This bracket is one end of a beach drawing machine. Datum: centre line x = 0, outer face y = 0 with y inward, sand z = 0.

- Two 8 mm axles along y at x = ±53.5, z = 50, each in two 608 bearings (22 x 7): one flush with the outer face, one ending at y = 45.4. A roller loads each axle with up to 50 N, 96 outside the face.
- Two NEMA 17 steppers behind the face at x = ±53.5, z = 147, adjustable by 5 each way; their belts run outside, 13 from the face, and each pulls its axle up with 41 N at the roller's peak torque of 0.78 N m. The motors are live only for the step between two passes, which keeps them cool.
- A 45 mm square beam, axis z = 77, starting at y = 16.5, with an M6 cross bolt at y = 40. Motor plugs, 13.8 x 4.5, must reach its open end.
- A belt idler on an upright M5 bolt at x = 0, y = 119 ± 6, hung from z = 146, pulled inward with 80 N.
- A carriage on the beam, whose fin (x = -5.4 to 2, up to z = 150) must stop against the bracket at y = 147.6.
- A camera on one M3 screw at x = 67.5, y = 86, z = 190.

Salt, sand, sun. One a year.

Axles, motors, beam and idler must keep their distances, so I make one piece. For a single frame that means printing, in PETG, which stands a hot van. It prints on its outer face, an 8 mm plate from which everything else rises.

The axle bosses are 28 across and 45 long, with 21.95 seats that hold the bearings by a press fit. The bearing centres are 38.4 apart, so with the belt's pull the inner one takes (50 x 99.6 + 41 x 16.6)/38.4 = 147 N and the outer one 50 + 41 + 147 = 238 N, only 1.5 MPa on its seat. The outer seat's shoulder is a cone, because it prints overhead.

The plate is 6 thick under the motors, with upright slots for the belt's tension. The beam's socket is 45.4 square in a 58 wide block. An 8 mm chamber behind the beam opens through a gabled side port, which passes the plugs. A 7 mm shelf on two gussets carries the idler in a slot, and its nose stops the carriage. The deck has a 10 x 4 grid of M3 holes, one of them for the camera.

The model, in CadQuery:

```python
"""Plain end frame."""

import math
import cadquery as cq

BEAM = 45
BEAM_WALL = 2
BEAM_Z = 77
CROSS_BOLT_Y = 40  # from the frame's outer face, like all y sizes of the ends
FRAME_W = 163
PLATE_T = 8
CHAMBER = 8  # behind each end of the beam; the plain end's motor cables leave the tube here
SOCKET_FLOOR = PLATE_T + CHAMBER
WIRE_PORT_Z = 96
WIRE_PORT_W = 16
WIRE_PORT_H = 6
KNEE_Z = 135  # below this the plate tapers to the axle bosses
PLATE_R = 15
DECK_TOP, DECK_T, DECK_D = 190, 6, 97
DECK_COLUMNS, DECK_ROWS = 10, 4
DECK_PITCH_X, DECK_PITCH_Y, DECK_FIRST_Y = 15, 25, 11
CHEEK_T, CHEEK_FOOT = 5, 105
CHEEK_NOSE = [(DECK_D, 181), (84, 170), (82, 151)]
CHEEK_SWEEP = [(53, 141), (30, 131), (16, 119), (PLATE_T, CHEEK_FOOT)]
CHEEK_HOLE_Y, CHEEK_HOLE_Z, CHEEK_HOLE_PITCH = 48, 174, 50
SOCKET_W, SOCKET_D, SOCKET_PLAY = 58, 62, 0.4  # for 45 mm square tube
SHELF_Z, SHELF_T, SHELF_NOSE, SHELF_NOSE_W, SHELF_SHOULDER = 146, 7, 147.6, 26, 126
GUSSET = [(SOCKET_D, 117), (105, 133), (105, SHELF_Z), (SOCKET_D, SHELF_Z)]
FACE_PORT_X, FACE_PORT_Z, FACE_PORT = 38, 101, (16, 7)  # a motor cable crosses the face between these slots, which pass its plug
LEAD_IN = 0.6
CLEAR_M3 = 3.4
CLEAR_M5 = 5.5
CLEAR_M6 = 6.6
MOTOR_S = 42.3
MOTOR_CORNER = 4.5
MOTOR_P = 31
MOTOR_PILOT, MOTOR_PILOT_H = 22, 2
MOTOR_SHAFT = 5
MOTOR_SEAT = 6  # plate left under a roller motor
MOTOR_SLIDE = 5  # each way, to tension the belt; the screws get 0.15 N m, which is 16 MPa under their washers
MOTOR_HOLES = [(x * MOTOR_P / 2, y * MOTOR_P / 2) for x in (-1, 1) for y in (-1, 1)]
PITCH = 2
SMALL_TEETH, LARGE_TEETH, SHORT_BELT_TEETH = 20, 60, 138  # the large pulley lies behind its roller
SMALL_R, LARGE_R = (teeth * PITCH / (2 * math.pi) for teeth in (SMALL_TEETH, LARGE_TEETH))
FREE_LENGTH = SHORT_BELT_TEETH * PITCH - math.pi * (SMALL_R + LARGE_R)
BELT_C = (FREE_LENGTH + math.sqrt(FREE_LENGTH**2 - 8 * (LARGE_R - SMALL_R) ** 2)) / 4
B608 = (8, 12.5, 22, 7)
RING_EDGE = 0.3
AXLE_X, AXLE_Z = 53.5, 50
MOTOR_Z = AXLE_Z + BELT_C
BOSS_D, BOSS_L, BOSS_BORE = 28, 45, 19
SEAT_D = 21.95  # a press fit for a 608 bearing
PULLEY_Y = 119
IDLER_SLIDE = 6
BOARD_Y = DECK_FIRST_Y + (DECK_ROWS - 1) * DECK_PITCH_Y / 2


def cheek_holes(side, pitch):
    return (
        cq.Workplane("YZ", origin=(side * FRAME_W / 2, CHEEK_HOLE_Y, CHEEK_HOLE_Z))
        .rarray(pitch, 1, 2, 1)
        .circle(CLEAR_M3 / 2)
        .extrude(-side * CHEEK_T)
    )


def end_frame():
    """What both ends share: plate, cheeks, deck, axle bosses, beam socket and shelf."""
    half, sides = FRAME_W / 2, (-1, 1)
    taper = math.atan2(half - AXLE_X, KNEE_Z - AXLE_Z) - math.asin(PLATE_R / math.hypot(half - AXLE_X, KNEE_Z - AXLE_Z))
    edge = lambda z: half - (KNEE_Z - z) * math.tan(taper)
    bottom, seat = AXLE_Z - PLATE_R, B608[3] - RING_EDGE + (B608[2] - SEAT_D) / 2

    cheeks = (
        cq.Workplane("XZ")
        .polyline([
            (half - CHEEK_T, DECK_TOP),
            (half - CHEEK_T, KNEE_Z),
            (edge(CHEEK_FOOT) - CHEEK_T, CHEEK_FOOT),
            (edge(CHEEK_FOOT), CHEEK_FOOT),
            (half, KNEE_Z),
            (half, DECK_TOP),
        ])
        .close()
        .extrude(-DECK_D)
        .mirror("YZ", union=True)
    )
    below = (
        cq.Workplane("YZ")
        .moveTo(*CHEEK_NOSE[-1])
        .spline(CHEEK_SWEEP, includeCurrent=True)
        .lineTo(PLATE_T, bottom)
        .lineTo(DECK_D + 1, bottom)
        .lineTo(DECK_D + 1, CHEEK_NOSE[0][1])
        .lineTo(*CHEEK_NOSE[0])
        .lineTo(*CHEEK_NOSE[1])
        .close()
        .extrude(FRAME_W, both=True)
    )
    plate = (
        cq.Workplane("XZ")
        .polyline([
            (-half, DECK_TOP),
            (-half, KNEE_Z),
            (-edge(bottom), bottom),
            (edge(bottom), bottom),
            (half, KNEE_Z),
            (half, DECK_TOP),
        ])
        .close()
        .extrude(-PLATE_T)
        .edges("|Y")
        .edges("<Z")
        .fillet(PLATE_R)
    )
    deck = cq.Workplane("XY", origin=(0, 0, DECK_TOP - DECK_T)).box(FRAME_W, DECK_D, DECK_T, centered=(True, False, False))
    frame = plate.union(cheeks.cut(below)).union(deck).cut(cheek_holes(-1, CHEEK_HOLE_PITCH))

    # Axle bosses, each with two seats for 608 bearings
    axles = [(side * AXLE_X, AXLE_Z) for side in sides]
    bosses = cq.Workplane("XZ").pushPoints(axles).circle(BOSS_D / 2).extrude(-BOSS_L)
    bores = (
        cq.Workplane("XY", origin=(AXLE_X, 0, AXLE_Z))
        .polyline([
            (0, 0),
            (SEAT_D / 2 + LEAD_IN, 0),
            (SEAT_D / 2, LEAD_IN),
            (SEAT_D / 2, seat),  # this shoulder prints overhead: a cone, which takes the ring's chamfer
            (BOSS_BORE / 2, seat + (SEAT_D - BOSS_BORE) / 2),
            (BOSS_BORE / 2, BOSS_L - B608[3]),
            (SEAT_D / 2, BOSS_L - B608[3]),
            (SEAT_D / 2, BOSS_L - LEAD_IN),
            (SEAT_D / 2 + LEAD_IN, BOSS_L),
            (0, BOSS_L),
        ])
        .close()
        .revolve(360, (0, 0, 0), (0, 1, 0))
        .mirror("YZ", union=True)
    )
    frame = frame.union(bosses).cut(bores)

    # Beam socket, and the shelf on its gussets
    socket_bottom = BEAM_Z - SOCKET_W / 2
    socket = cq.Workplane("XY", origin=(0, 0, socket_bottom)).box(
        SOCKET_W, SOCKET_D, SHELF_Z - socket_bottom, centered=(True, False, False)
    )
    shelf = (
        cq.Workplane("XY", origin=(0, 0, SHELF_Z))
        .polyline([
            (-SOCKET_W / 2, 0),
            (SOCKET_W / 2, 0),
            (SOCKET_W / 2, SHELF_SHOULDER),
            (SHELF_NOSE_W / 2, SHELF_NOSE),
            (-SHELF_NOSE_W / 2, SHELF_NOSE),
            (-SOCKET_W / 2, SHELF_SHOULDER),
        ])
        .close()
        .extrude(SHELF_T)
    )
    frame = frame.union(socket).union(shelf)
    for x in (-SOCKET_W / 2, SOCKET_W / 2 - CHEEK_T):
        frame = frame.union(cq.Workplane("YZ", origin=(x, 0, 0)).polyline(GUSSET).close().extrude(CHEEK_T))
    for floor, side in ((SOCKET_FLOOR, BEAM + SOCKET_PLAY), (PLATE_T, BEAM - 2 * BEAM_WALL)):
        frame = frame.cut(cq.Workplane("XZ", origin=(0, floor, BEAM_Z)).rect(side, side).extrude(floor - SOCKET_D))
    reach = (BEAM + SOCKET_PLAY) / 2 + 1
    mouth = cq.selectors.BoxSelector(
        (-reach, SOCKET_D - 0.1, BEAM_Z - reach), (reach, SOCKET_D + 0.1, BEAM_Z + reach), boundingbox=True
    )
    frame = frame.edges(mouth).chamfer(1)
    cross_bolt = (
        cq.Workplane("YZ", origin=(0, CROSS_BOLT_Y, BEAM_Z)).circle(CLEAR_M6 / 2).extrude(SOCKET_W / 2, both=True)
    )
    w = WIRE_PORT_W / 2
    wire_port = (  # the cables' port; its gable prints without support
        cq.Workplane("YZ", origin=(0, PLATE_T, WIRE_PORT_Z))
        .polyline([(0, -w), (WIRE_PORT_H, -w), (WIRE_PORT_H + w, 0), (WIRE_PORT_H, w), (0, w)])
        .close()
        .extrude(-SOCKET_W / 2)
    )
    face_ports = (
        cq.Workplane("XZ")
        .pushPoints([(side * FACE_PORT_X, FACE_PORT_Z) for side in sides])
        .rect(*FACE_PORT)
        .extrude(-PLATE_T)
        .edges("|Y")
        .fillet(2)
    )
    frame = frame.cut(cross_bolt).cut(wire_port).cut(face_ports)

    # NEMA 17 seats, in which the motors slide up to tension the belts
    motors = [(side * AXLE_X, MOTOR_Z) for side in sides]
    seats = (
        cq.Workplane("XZ", origin=(0, MOTOR_SEAT, 0))
        .pushPoints(motors)
        .rect(MOTOR_S + 0.5, MOTOR_S + 0.5 + 2 * MOTOR_SLIDE)
        .extrude(MOTOR_SEAT - PLATE_T)
        .edges("|Y")
        .chamfer(MOTOR_CORNER)
    )
    pilots = (
        cq.Workplane("XZ", origin=(0, MOTOR_SEAT, 0))
        .pushPoints(motors)
        .slot2D(2 * MOTOR_SLIDE + MOTOR_PILOT + 0.4, MOTOR_PILOT + 0.4, 90)
        .extrude(MOTOR_PILOT_H + 0.4)
    )
    shafts = (
        cq.Workplane("XZ")
        .pushPoints(motors)
        .slot2D(2 * MOTOR_SLIDE + MOTOR_SHAFT + 2, MOTOR_SHAFT + 2, 90)
        .extrude(-MOTOR_SEAT)
    )
    screws = (
        cq.Workplane("XZ")
        .pushPoints([(x + dx, z + dz) for x, z in motors for dx, dz in MOTOR_HOLES])
        .slot2D(2 * MOTOR_SLIDE + CLEAR_M3, CLEAR_M3, 90)
        .extrude(-MOTOR_SEAT)
    )
    return frame.cut(seats).cut(pilots).cut(shafts).cut(screws)


deck_holes = (
    cq.Workplane("XY", origin=(0, BOARD_Y, DECK_TOP))
    .rarray(DECK_PITCH_X, DECK_PITCH_Y, DECK_COLUMNS, DECK_ROWS)
    .circle(CLEAR_M3 / 2)
    .extrude(-DECK_T)
)
idler_slot = (  # the idler's bolt slides here to tension the long belt
    cq.Workplane("XY", origin=(0, PULLEY_Y, SHELF_Z))
    .slot2D(2 * IDLER_SLIDE + CLEAR_M5, CLEAR_M5, 90)
    .extrude(SHELF_T)
)

result = end_frame().cut(deck_holes).cut(cheek_holes(1, CHEEK_HOLE_PITCH)).cut(idler_slot)
```
